This upper shell of a 120 V benchtop centrifuge (10,000 a year) carries the other parts; positions are from the spin axis, y rearward, heights from the bench. A base screws to it from below at (±56, −51), 54.5 high, and (±46, 35), 43 high, and a latch carrier at (±18, −69.5), 50 high. Three rubber mounts, necks 12 mm wide and 2 mm long, sit 25 mm from the axis at height 49, round a 27.7 mm motor, and shake the shell with less than 3 N; 16 mL of spilt sample, dripping 37.5 mm from the axis, must stay off them. The lid, 130 mm wide, rests at height 57, turns on a 2 mm pin at y 69.5, height 60, and sends a tongue 16 mm wide and 2 mm thick down at y −63; an 11 mm button works at y −72.6. A mains plug pushes the base's rear panel, inner face y 68.2, top 39.5 high, with 60 N. On the panel's outer face, y 70.2, stand the flanges of the mains inlet, 24 mm wide, 31 mm tall and 3 mm thick, centred at x 11, height 22, and of a rocker switch, 21 mm wide, 15 mm tall and 2 mm thick, centred at x −14.5, height 14.5. Both reach into the shell's rear wall and go in from below with the base.

The shell surrounds mains parts and has many features on both faces, so I mould it in flame-retardant ABS with 2 mm walls and 0.7° draft on the tall ones.

The well's floor lies at height 50, so its 2 mm thickness fits the mounts' necks in three 12 mm holes. A dam 4 mm high at 32.4 mm radius stands outside the mounts but inside the drip line. Between it and the 45° well wall there is room for 18 mL. A 5 mm kerb rings the motor's hole, which has a radius of 16 mm and so leaves 2 mm round the motor.

The hinge block is 40.5 mm wide with a 2.2 mm bore, in which the pin turns freely. The bore is closed below, so liquid runs off over the deck. The tongue gets a slot 20.5 mm wide. Bosses of 6.2 mm have 2.3 mm pilots, 11 mm deep, for thread-forming screws. Two thin braces reach down 3 mm behind the panel's top and take the plug's push.

The model, in build123d:

```python
"""Housing."""

from math import cos, radians, sin, tan
from build123d import *

WALL = 2
DRAFT = 0.7  # degrees, on tall walls and bosses
UP = (Align.CENTER, Align.CENTER, Align.MIN)
FOOT_Z, STEP_Z, DECK_Z, STEP = 5, 30, 57, 0.4
BODY_R, BOW_R, FRONT_Y = 66, 81.2, -63
REAR_W, REAR_Y, REAR_R = 71, 73.6, 10
LEDGE_R, LEDGE_Y = 65.3, -40.6
LEDGE_TOP = [(-40, 69.5), (-62, 66), (-82, 59.7)]  # y, z
FLOOR_Z, FLOOR_R, LIP_Z, LIP_R = 50, 49, 60, 58
KERB_R, KERB_H, DAM_R, DAM_H, KERB_T = 16, 5, 32.4, 4, 1.4
BLOCK_W, BLOCK_D, BLOCK_Z = 40.5, 7, 63.5
WINDOW_X, WINDOW_L, WINDOW_W = 10.7, 13.8, 2.4
HINGE_Y = 69.5
HINGE_Z = 60
PIN_D = 2
PIN_PLAY = 0.2
SLOT_W = 20.5
BOSS_D = 6.2
PILOT_D = 2.3
PILOT_L = 11
BASE_SCREWS = [(-56, -51, 54.5), (56, -51, 54.5), (-46, 35, 43), (46, 35, 43)]  # the ends of the bosses
FRAME_SCREWS = [(-18, -69.5, 50), (18, -69.5, 50)]
INLET_X, INLET_Z, ROCKER_X, ROCKER_Z, NOTCH_BEVEL = 11, 22, -14.5, 14.5, 0.6
BRACE_X, BRACE_Z, BRACE_T, BRACE_TIP, BRACE_PLAY = 8.5, 36.5, 1, 4, 0.3
MOUNT_R = 25
GROMMET_HOLE = 12
MOUNTS = [(MOUNT_R * cos(radians(a)), MOUNT_R * sin(radians(a))) for a in (0, 120, 240)]
BUTTON_Y = -72.6
BUTTON_D = 11
BUTTON_FOOT_Z = 56
LUG_W = 3
LUG_H = 2
LUG_SPAN = 14.4
PANEL_Y = 70.2
PANEL_W = 53
PANEL_Z = 39.5


def outline(inset, z, rear=True):
    """The housing's outline at its foot, drawn at height z."""
    with BuildSketch(Plane.XY.offset(z)) as plan:
        Circle(BOW_R - inset)
        with Locations((0, FRONT_Y + inset)):
            Rectangle(200, 50, align=(Align.CENTER, Align.MAX), mode=Mode.INTERSECT)
        Rectangle(2 * (BODY_R - inset), -FRONT_Y - inset, align=(Align.CENTER, Align.MAX))
        Circle(BODY_R - inset)
        fillet([v for v in plan.vertices() if abs(v.X) > BODY_R - inset - 0.1 and v.Y < -1], 1.5)
        if rear:
            with Locations((0, REAR_Y - max(inset - STEP, 0))):
                RectangleRounded(REAR_W - 2 * max(inset - STEP, 0), 40, REAR_R - inset, align=(Align.CENTER, Align.MAX))
    return plan.sketch


def housing_form(inset):
    """The housing as a solid; with an inset, the room inside it."""
    with BuildPart() as form:
        extrude(outline(STEP + inset, FOOT_Z), LEDGE_TOP[0][1], taper=DRAFT)
        with BuildSketch(Plane.YZ):
            with BuildLine():
                top = ThreePointArc(*[(y, z - inset) for y, z in LEDGE_TOP])
                Polyline(top @ 1, (-82, 90), (80, 90), (80, (top @ 0).Y), top @ 0)
            make_face()
        extrude(amount=70, both=True, mode=Mode.SUBTRACT)
        with BuildSketch(Plane.XY.offset(DECK_Z - inset)):
            Circle(LEDGE_R + inset)
            with Locations((0, LEDGE_Y - inset)):
                Rectangle(160, 130, align=(Align.CENTER, Align.MIN))
        extrude(amount=20, taper=-2, mode=Mode.SUBTRACT)
        if not inset:
            ledge = form.faces().filter_by(GeomType.CYLINDER).sort_by(Axis.Z)[-1]
            fillet(ledge.edges(), 0.7)
            with Locations((0, 0, DECK_Z)):  # lip round the well
                Cone(LIP_R + WALL + 0.1, LIP_R + WALL, LIP_Z - DECK_Z, align=UP)
        with BuildSketch(Plane.XZ):  # the well
            foot_r, foot_z, rise = FLOOR_R + 0.4 * inset, FLOOR_Z - inset, LIP_R - FLOOR_R + 0.6 * inset
            Polygon((0, foot_z), (foot_r, foot_z), (foot_r + rise, foot_z + rise), (foot_r + rise + 0.1, LIP_Z + 2), (0, LIP_Z + 2), align=None)
        revolve(mode=Mode.SUBTRACT)
    return form.part


def block_hollow():
    with BuildPart() as hollow:
        with BuildSketch(Plane.XY.offset(DECK_Z - WALL)), Locations((0, HINGE_Y)):
            Rectangle(BLOCK_W - 2 * WALL, BLOCK_D - 2 * WALL - 0.3)
        extrude(amount=WALL + 0.4, taper=2)
    return hollow.part


def notches():
    """Room in the rear wall for the flanges of inlet and rocker switch."""
    with BuildPart() as cut:
        with BuildSketch(Plane.XY.offset(FOOT_Z)) as inlet, Locations((INLET_X, REAR_Y)):
            Rectangle(25.2, 8)
        extrude(inlet.sketch, INLET_Z + 16 - FOOT_Z, taper=DRAFT)
        with BuildSketch(Plane.XY.offset(FOOT_Z)) as rocker, Locations((ROCKER_X, REAR_Y)):
            Rectangle(22, 8)
        extrude(rocker.sketch, ROCKER_Z + 8.5 - FOOT_Z, taper=DRAFT)
    return cut.part


def pilot(d, depth):
    """A drafted hole for a thread-forming screw."""
    return Solid.make_cone(d / 2 + depth / 200, d / 2 - depth / 200, depth)


with BuildPart() as braces:  # they stand behind the top of the base's rear panel and take the push of the mains plug
    heel, rise = PANEL_Y - WALL - BRACE_PLAY, DECK_Z - BRACE_Z
    with BuildSketch(Plane.XY.offset(BRACE_Z)), Locations((INLET_X - BRACE_X, heel), (INLET_X + BRACE_X, heel)):
        Rectangle(BRACE_T, BRACE_TIP + rise, align=(Align.CENTER, Align.MAX))
    extrude(amount=rise, taper=-0.55)
    with BuildSketch(Plane.YZ), Locations((heel, BRACE_Z)):
        Polygon((-BRACE_TIP, 0), (-0.6, 0), (0.6, 1.6), (0.6, rise), (-BRACE_TIP - rise, rise), align=None)
    extrude(amount=PANEL_W, mode=Mode.INTERSECT)
with BuildPart() as inner:  # bosses and the button's guide
    with Locations(*BASE_SCREWS, *FRAME_SCREWS):
        Cone(BOSS_D / 2, BOSS_D / 2 + 0.25, 20, align=UP)
        add(pilot(PILOT_D, PILOT_L), mode=Mode.SUBTRACT)
    with BuildSketch(Plane.XY.offset(DECK_Z - WALL)), Locations((0, BUTTON_Y)):
        Circle(BUTTON_D / 2 + 1.8)
        Rectangle(LUG_SPAN + 3, LUG_W + 3)
    extrude(amount=12, taper=-DRAFT)
    add(braces.part)
    add(housing_form(WALL / 2), mode=Mode.INTERSECT)
with BuildPart() as housing:
    add(housing_form(0))
    extrude(outline(0, FOOT_Z, rear=False), STEP_Z - FOOT_Z, taper=DRAFT)
    add(housing_form(WALL), mode=Mode.SUBTRACT)
    add(inner.part)
    with BuildSketch(Plane.XZ):  # a dam keeps a full load of spilt tubes off the grommets, and a kerb guards the motor's hole
        for r, h in ((DAM_R, DAM_H), (KERB_R, KERB_H)):
            Polygon((r, FLOOR_Z), (r + KERB_T, FLOOR_Z), (r + KERB_T - 0.2, FLOOR_Z + h), (r + 0.1, FLOOR_Z + h), align=None)
    revolve()
    with Locations((0, 0, FLOOR_Z - WALL)):
        Cone(KERB_R + 0.1, KERB_R, WALL, align=UP, mode=Mode.SUBTRACT)
        with Locations(*MOUNTS):
            Cylinder(GROMMET_HOLE / 2, WALL, align=UP, mode=Mode.SUBTRACT)
    with BuildPart() as block:
        rear = REAR_Y - (DECK_Z - FOOT_Z) * tan(radians(DRAFT))
        with BuildSketch(Plane.XY.offset(DECK_Z)), Locations((0, rear)):
            Rectangle(BLOCK_W, BLOCK_D, align=(Align.CENTER, Align.MAX))
        extrude(amount=BLOCK_Z - DECK_Z, taper=DRAFT)
        fillet(block.edges().filter_by_position(Axis.Z, DECK_Z + 1, BLOCK_Z + 1), 1.5)
    with BuildSketch(Plane.XY.offset(HINGE_Z)), Locations((-WINDOW_X, HINGE_Y), (WINDOW_X, HINGE_Y)):
        Rectangle(WINDOW_L, WINDOW_W)
    extrude(amount=6, taper=-DRAFT, mode=Mode.SUBTRACT)
    with Locations(Location((0, HINGE_Y, HINGE_Z), (0, 90, 0))):  # the bore and its windows are closed below, so spills run off over the deck
        Cylinder((PIN_D + PIN_PLAY) / 2, BLOCK_W + 2, mode=Mode.SUBTRACT)
    add(block_hollow(), mode=Mode.SUBTRACT)
    add(notches(), mode=Mode.SUBTRACT)
    back = housing.faces().filter_by(lambda f: f.normal_at().Y > 0.99 and f.center().Y > rear).sort_by(SortBy.AREA)[-1]
    chamfer([e for e in back.edges() if abs(e.center().X) < PANEL_W / 2 and FOOT_Z + 1 < e.center().Z < PANEL_Z], NOTCH_BEVEL)
    with BuildSketch(Plane.XY.offset(DECK_Z)):  # slot for the lid's tongue
        Circle(LEDGE_R - 0.2)
        with Locations((0, -LIP_R - WALL - 0.5)):
            Rectangle(SLOT_W, 10, align=(Align.CENTER, Align.MAX), mode=Mode.INTERSECT)
    extrude(amount=-WALL, mode=Mode.SUBTRACT)
    with Locations((0, BUTTON_Y, DECK_Z - WALL)):
        Cone(BUTTON_D / 2 + 0.3, BUTTON_D / 2 + 0.15, 12, align=UP, mode=Mode.SUBTRACT)
        Box(LUG_SPAN + 0.6, LUG_W + 0.5, BUTTON_FOOT_Z + LUG_H - DECK_Z + WALL, align=UP, mode=Mode.SUBTRACT)

result = housing.part
```
